The upper half of a toy motor's case closes over a can 30 mm long, 20.1 mm wide and 15.1 mm over its flats; from the middle of the case's underside, the can's front is at x = 14.4 and its axis at z = 10.5. A 6.1 mm boss stands 1.6 mm out from that front, and a 6.4 mm collar on the shaft runs from x = 16.5 to 20.1, out through the case's end wall. The lower half, 39.8 x 31.8 mm, ends at z = 10.5 with 2.5 mm holes at (0, ±13.5) for location and at (±16, ±12) for 2.2 x 13 mm screws, whose heads seat at z = 4. Bricks press onto 4.8 mm studs at x = 0 and 8, y = ±12, from z = 19.2, and a cross axle (4.7 mm, 1.8 mm arms) passes along y over x = 4 with its centre at z = 25; the motor must not climb off the 1.7 mm studs below it, indoors, under 1.7 N of belt pull, and 100,000 are needed a year.

Two jobs shape the top: it carries bricks at z = 19.2 and keeps the motor down. A strip along the middle rises one plate, to 22.4 mm, and its studs end at 24.1 mm. With one arm down, the axle's side arms have their underside at 25 - 0.9 = 24.1 mm too. They lie on the studs, so the motor can't rise the 1.7 mm that would free it. The strip's studs at x = 0 and 8 leave 3.2 mm between them for the axle's lower arm.

The roof is 1 mm thick, and the strip is hollowed to match. Cradles pinch the can by 0.045 mm a face.

A screw reaches 6.5 mm above the seam, so its 1.75 mm pilot is 7.3 mm deep. Two 2.3 mm pegs enter the lower half and line up the walls.

It is moulded in ABS, parted at the seam.

The part in FreeCAD (millimetres):

```python
"""Motor cover."""

import math

import FreeCAD as App
import Part
from FreeCAD import Vector

PITCH = 8
BRICK_H = 9.6
PLATE_H = 3.2
SIDE_GAP = 0.1  # off each side face
STUD_D = 4.8
STUD_H = 1.7
PINCH = 0.045  # interference of the cradles on each face of the can
EDGE_R = 0.15
LEAD_IN = 0.3
DRAFT = 0.6
SLOPE = math.tan(math.radians(DRAFT))
MOTOR_STUDS = (5, 4)
MOTOR_H = 2 * BRICK_H
MOTOR_AXIS_Z = 10.5  # also the seam of the case
CASE_WALL = 1.2
CASE_ROOF = 1
CASE_MOUTH_D = 9.6
CASE_PEG_D = 2.3  # two pegs locate the halves
CASE_PEG_L = 2.4
CASE_PEG_Y = 13.5
CASE_PEG_POSTS = (4.6, 2.5)  # across, in base and cover
CASE_SCREWS = (4 * PITCH, 3 * PITCH)  # apart; each is reached through the room of a corner stud
CASE_POST_R = 2.3
SCREW_PILOT = (1.75, 7.3)
CRADLE_X = (-5, 5)
CAN_STOP_Y = 8.2
CAN_D = 20.1  # section and boss of the size 130, in a longer can
CAN_FLATS = 15.1
CAN_L = 30
CAN_CAP = 5
CAN_FRONT = 14.4
CAN_BOSS_D = 6.1
CAN_BOSS_H = 1.6


def span(studs):
    return studs * PITCH - 2 * SIDE_GAP


def grid(at, dx, dy, nx, ny):
    """Points of a grid centred on at."""
    return [
        at + Vector((i - (nx - 1) / 2) * dx, (j - (ny - 1) / 2) * dy, 0)
        for i in range(nx)
        for j in range(ny)
    ]


def outline(at, length, width, radius=0):
    """Rectangle centred on at, with rounded corners if it has a radius."""
    x, y = length / 2 - radius, width / 2 - radius
    corners = [at + Vector(i * x, j * y, 0) for i, j in ((1, 1), (-1, 1), (-1, -1), (1, -1))]
    if not radius:
        return Part.makePolygon(corners + corners[:1])
    arcs = [
        Part.makeCircle(radius, corner, Vector(0, 0, 1), 90 * n, 90 * n + 90)
        for n, corner in enumerate(corners)
    ]
    edges = []
    for arc, following in zip(arcs, arcs[1:] + arcs[:1]):
        edges += [arc, Part.makeLine(arc.Vertexes[-1].Point, following.Vertexes[0].Point)]
    return Part.Wire(edges)


def drafted(at, length, width, height, slope=SLOPE, radius=0):
    """Block on at whose sides lean in by slope, or out if it is negative."""
    inset = abs(height) * slope
    end = outline(
        at + Vector(0, 0, height),
        length - 2 * inset,
        width - 2 * inset,
        radius - inset if radius else 0,
    )
    return Part.makeLoft([outline(at, length, width, radius), end], True, True)


def stud(at):
    knob = Part.makeCylinder(STUD_D / 2, STUD_H, at)
    top = [e for e in knob.Edges if e.CenterOfMass.z > at.z + STUD_H - 0.01]
    return knob.makeChamfer(LEAD_IN, top)


def can_section(x, less=0):
    """The flat can's outline across the motor at x, so much less across."""
    r = (CAN_D - less) / 2
    h = (CAN_FLATS - less) / 2
    y = math.sqrt(r**2 - h**2)
    z = MOTOR_AXIS_Z
    a, b = Vector(x, -y, z - h), Vector(x, y, z - h)
    c, d = Vector(x, y, z + h), Vector(x, -y, z + h)
    return Part.Face(Part.Wire([
        Part.makeLine(a, b),
        Part.Arc(b, Vector(x, r, z), c).toShape(),
        Part.makeLine(c, d),
        Part.Arc(d, Vector(x, -r, z), a).toShape(),
    ]))


def case_half(way, height, depth, post):
    """Walls, cradles and posts of one half of the motor case, from the seam up (1) or down (-1)."""
    length, width = (span(n) for n in MOTOR_STUDS)
    seam = Vector(0, 0, MOTOR_AXIS_Z)
    room = drafted(seam, length - 2 * CASE_WALL, width - 2 * CASE_WALL, way * depth)
    walls = [
        drafted(seam + Vector(x, 0, 0), CASE_WALL, width, way * depth, -SLOPE)
        for x in (*CRADLE_X, CAN_FRONT + SIDE_GAP + CASE_WALL / 2)
    ]
    behind = seam + Vector(CAN_FRONT - CAN_L - SIDE_GAP - CASE_WALL / 2, 0, 0)
    walls += [
        drafted(p, CASE_WALL, width - 2 * CAN_STOP_Y, way * depth, -SLOPE)  # stops behind the can
        for p in grid(behind, 1, width, 1, 2)
    ]
    room = room.cut(walls)
    posts = [
        drafted(p, 4 * CASE_POST_R, 4 * CASE_POST_R, way * depth, -SLOPE, CASE_POST_R)
        for p in grid(seam, *(apart + 2 * CASE_POST_R for apart in CASE_SCREWS), 2, 2)  # posts of the screws fill the corners
    ]
    posts += [
        drafted(p, post, 2 * post, way * depth, -SLOPE)
        for p in grid(seam, 1, 2 * CASE_PEG_Y + post, 1, 2)
    ]
    room = room.cut(posts)

    piece = drafted(seam, length, width, way * height, SLOPE, 2 * EDGE_R)
    piece = piece.cut(room)
    can = can_section(CAN_FRONT, less=2 * PINCH).extrude(Vector(CAN_CAP - CAN_L, 0, 0))
    piece = piece.cut(can)  # the cradles pinch the can
    boss = Part.makeCylinder(
        CAN_BOSS_D / 2 + SIDE_GAP / 2,
        2 * CAN_BOSS_H,
        seam + Vector(CAN_FRONT - CAN_BOSS_H, 0, 0),
        Vector(1, 0, 0),
    )
    mouth = Part.makeCylinder(
        CASE_MOUTH_D / 2,
        3 * CASE_WALL,
        seam + Vector(length / 2 - 1.5 * CASE_WALL, 0, 0),
        Vector(1, 0, 0),
    )
    return piece.cut([boss, mouth]).removeSplitter()


nx, ny = MOTOR_STUDS
shrunk = 2 * (MOTOR_H - MOTOR_AXIS_Z) * SLOPE
strip_x = -PITCH / 2
seam = Vector(0, 0, MOTOR_AXIS_Z)
piece = case_half(1, MOTOR_H - MOTOR_AXIS_Z, MOTOR_H - CASE_ROOF - MOTOR_AXIS_Z, CASE_PEG_POSTS[1])

# raised strip along the middle
strip = drafted(Vector(strip_x, 0, MOTOR_H), span(nx - 1) - shrunk, span(2), PLATE_H)
piece = piece.fuse(strip).removeSplitter()

# its room, parted by the cradles
room_l = span(nx - 1) - shrunk - 2 * CASE_WALL - SIDE_GAP
ends = [strip_x - room_l / 2]
for x in CRADLE_X:
    ends += [x - (CASE_WALL + shrunk) / 2, x + (CASE_WALL + shrunk) / 2]
ends.append(strip_x + room_l / 2)
piece = piece.cut([
    drafted(Vector((a + b) / 2, 0, MOTOR_H - CASE_ROOF), b - a, span(2) - 2 * CASE_WALL, PLATE_H)
    for a, b in zip(ends[::2], ends[1::2])
])

places = grid(Vector(0, 0, MOTOR_H), PITCH, (ny - 1) * PITCH, nx, 2)
places += grid(Vector((nx - 1) * PITCH / 2, 0, MOTOR_H), PITCH, PITCH, 1, 2)
places += grid(Vector(strip_x, 0, MOTOR_H + PLATE_H), PITCH, PITCH, nx - 1, 2)
piece = piece.fuse([stud(p) for p in places])

pilot_r = SCREW_PILOT[0] / 2
piece = piece.cut([
    Part.makeCone(pilot_r, pilot_r - SCREW_PILOT[1] * SLOPE, SCREW_PILOT[1], p)
    for p in grid(seam, *CASE_SCREWS, 2, 2)
])

pegs = []
for p in grid(seam, 1, 2 * CASE_PEG_Y, 1, 2):
    peg = Part.makeCone(
        CASE_PEG_D / 2, CASE_PEG_D / 2 - CASE_PEG_L * SLOPE, CASE_PEG_L, p, Vector(0, 0, -1)
    )
    tip = [e for e in peg.Edges if e.CenterOfMass.z < MOTOR_AXIS_Z - CASE_PEG_L + 0.01]
    pegs.append(peg.makeChamfer(LEAD_IN, tip))
piece = piece.fuse(pegs).removeSplitter()

result = piece
Part.show(result)
```
